- A second bearing opposite the servo shaft, at the knees and ankles of a toy robot: four per robot, 120,000 a year.
- Datum: back face of the servo, on the line of its shaft.
- Servo: an M2 thread, 4.6 mm deep, on the axis. The screw is M2 × 5 with a head 4 mm across and 1.6 mm high.
- What turns on the part: a plastic ear 0.3 to 1.9 mm from the datum at the knee, and a steel cheek 0.7 to 1.9 mm at the ankle. Both have a 7.3 mm bore and must not slide off outward.
- Room under the covers: 12.7 mm across, up to 5 mm from the datum.
- Load: up to the robot's whole weight, 5.8 N, at 400°/s. No grease after assembly.

A flanged journal does both jobs, guiding the ear and keeping it on, and one shape serves knee and ankle because both plates end 1.9 mm from the servo. Acetal runs dry against plastic and steel.

The journal is 7 mm across, 0.15 mm a side smaller than the bores. It is 2.05 mm long, so tightening the screw clamps the idler to the servo and leaves the plate 0.15 mm of end play. The 12 mm flange is 1.25 mm thick.

The screw head sinks into a 4.4 mm counterbore over a 1 mm floor. That leaves 4 mm of thread in the servo's 4.6 mm, and the head stays below the flange's face.

On the thinner steel cheek the full weight gives 5.8 N / (7 × 1.2 mm) = 0.7 MPa, light for acetal. The tool parts under the flange.

The model, in build123d:

```python
"""Idler. A flanged journal, screwed to the back of a servo in line with its shaft."""

import math
from build123d import *

CENTRE = (0, 0)
RIB_DRAFT = 0.7
RUN = 0.15  # play a side round what turns
WELL_D = 4.4
SERVO_H = 15
SHAFT_H = 2.4
HORN_WEB = 0.9
HORN_TOP = SHAFT_H + HORN_WEB
LINK_HALF = SERVO_H / 2
EAR_FLOOR = 9.4
HORN_D = 12
IDLER_D = 7
IDLER_FLOOR = 1


def post(at, d, z0, z1, draft=RIB_DRAFT):
    """A round of diameter d at z0, which grows by the draft toward z1."""
    base = Plane((*at, z0), x_dir=(0.6, 0.8, 0), z_dir=(0, 0, z1 - z0))
    if not draft:
        return Solid.make_cylinder(d / 2, abs(z1 - z0), base)
    return Solid.make_cone(d / 2, d / 2 + abs(z1 - z0) * math.tan(math.radians(draft)), abs(z1 - z0), base)


seat = EAR_FLOOR - LINK_HALF + RUN
with BuildPart() as idler:
    add([post(CENTRE, IDLER_D, 0, seat, 0), post(CENTRE, HORN_D, seat, HORN_TOP, 0)])
    chamfer(idler.edges().sort_by(Axis.Z)[0], 0.3)
    with Locations((0, 0, HORN_TOP)):
        CounterBoreHole(1.1, WELL_D / 2, HORN_TOP - IDLER_FLOOR)

result = idler.part
```
